The body of a 400 W servo motor holds the wound stator, carries about 60 W of heat out of it, and joins two end shields 85 mm apart, whose bare joint faces earth it; 30,000 are needed a year. Measured from the front joint, the stator (54.08 mm across, 50 long) starts at 16 mm and reacts 3.8 N m; the shields' spigots are 52.97 mm across and 7 long in front, 53.97 and 4.5 behind. Seen from behind, four M3 tie screws pass at (25.5, 16) from the axis, repeated every 90°, and a 2 mm dowel stands in each end at (27.4, -11.3). On top, 30 mm above the axis, a cable outlet is held by two M2 screws 7.8 mm either side of centre at 74.5 mm, and its cores need an 8 mm passage at 76.5 mm. M5 mounting screws with 8.5 mm heads must slide past at ±24.75 mm both ways, and the body may fill a 62 mm square.

The section is the same from end to end, so I extrude it in 6063-T6, saw it to 85 mm, bore it and paint its outside. The end faces and the bore are masked: paint on the end faces would cut the frame off from earth, and paint in the bore would spoil its fits. A casting would need draft that a thin wall can't spare.

The section is a 60 mm square with its corners cut back to 20 mm from the centre lines. That leaves 0.5 mm beside the mounting screws' heads. The roots have a 4.5 mm radius.

The bore is 54 mm for the stator, shrunk in with 0.08 mm of grip, and 53 mm over the first 16 mm. The step between them stops the stator at its place. The wall is 3 mm at the flats, which is short for heat.

Tie screw holes are 3.4 mm and keep 1.4 mm of metal to the bore. The dowel holes, 1.98 mm across and 5.5 deep, keep 1.6 mm of metal to the outside. The outlet's M2 holes meet the curve of the bore where the wall is about 4 mm, enough for a thread.

CAD program (OpenSCAD, mm):

```openscad
// Frame. Its front joint is at z = 0; z runs to the rear, y is up, and x is to the right as seen from behind.
// FRAME_Y, REAR_Y, STACK_Y and POWER_BLOCK_Y count from the motor's mounting face, 13 mm in front of that joint.

$fn = 96;
eps = 0.01;

LEAD_IN = 0.5;
HALF = 30;
ARM = 20;
EDGE_R = 1.5;
ROOT_R = 4.5;
FRAME_Y = 13;
REAR_Y = 98;
FRAME_L = REAR_Y - FRAME_Y;
CORNER_X = 25.5;  // the tie screws stand in a pinwheel
CORNER_Y = 16;
FRONT_BORE_D = 53;
STATOR_BORE_D = 54;
DOWEL_D = 2;
DOWEL_GRIP = 0.02;
DOWEL_AT = [27.4, -11.3];
DOWEL_HOLE_DEPTH = 5.5;
M3_CLEAR = 3.4;
STACK_Y = 29;
BLOCK_H = 12.5;
POWER_BLOCK_Y = 87.5;
POWER_SCREWS = [[-7.8, 0], [7.8, 0]];
POWER_DROP_AT = [0, 2];
POWER_DROP_D = 8;

// The body's section.
module cross(half, arm, edge, root) {
    offset(r = edge) offset(delta = -edge)
        offset(r = -root) offset(delta = root)
            union() {
                square([2 * half, 2 * arm], center = true);
                square([2 * arm, 2 * half], center = true);
            }
}

// A drilled hole with its point; the mouth is at the origin, and it runs to -z.
module blind_hole(d, depth) {
    rotate_extrude()
        polygon([[0, 1], [d / 2, 1], [d / 2, -depth], [0, -depth - d / 2 * tan(20)]]);
}

SHOULDER_Z = STACK_Y - FRAME_Y;
// (radius, z), from the rear to the front
FRAME_BORE = [
    [STATOR_BORE_D / 2 + LEAD_IN, FRAME_L],
    [STATOR_BORE_D / 2, FRAME_L - 2 * LEAD_IN],
    [STATOR_BORE_D / 2, SHOULDER_Z],
    [FRONT_BORE_D / 2, SHOULDER_Z],
    [FRONT_BORE_D / 2, 2 * LEAD_IN],
    [FRONT_BORE_D / 2 + LEAD_IN, 0],
];

module inside_of(contour) {
    first = contour[0];
    last = contour[len(contour) - 1];
    rotate_extrude($fn = 192)
        polygon(concat(
            [[0, last[1] - eps], [0, first[1] + eps], [first[0], first[1] + eps]],
            contour,
            [[last[0], last[1] - eps]]
        ));
}

// The power outlet's seat, in the frame's own coordinates.
module frame_top() {
    translate([0, HALF, POWER_BLOCK_Y - FRAME_Y])
        rotate([90, 0, 180])
            children();
}

// A hole from the seat down into the bore.
module seat_hole(at, d) {
    translate([at[0], at[1], -BLOCK_H])
        cylinder(d = d, h = BLOCK_H + eps);
}

module frame() {
    difference() {
        linear_extrude(FRAME_L)
            cross(HALF, ARM, EDGE_R, ROOT_R);

        for (k = [0:3])
            rotate([0, 0, 90 * k])
                translate([CORNER_X, CORNER_Y, -eps])
                    cylinder(d = M3_CLEAR, h = FRAME_L + 2 * eps);

        inside_of(FRAME_BORE);

        translate([DOWEL_AT[0], DOWEL_AT[1], 0])
            rotate([180, 0, 0])
                blind_hole(DOWEL_D - DOWEL_GRIP, DOWEL_HOLE_DEPTH);
        translate([DOWEL_AT[0], DOWEL_AT[1], FRAME_L])
            blind_hole(DOWEL_D - DOWEL_GRIP, DOWEL_HOLE_DEPTH);

        frame_top() {
            seat_hole(POWER_DROP_AT, POWER_DROP_D);
            for (at = POWER_SCREWS)
                seat_hole(at, 2);  // M2
        }
    }
}

frame();
```
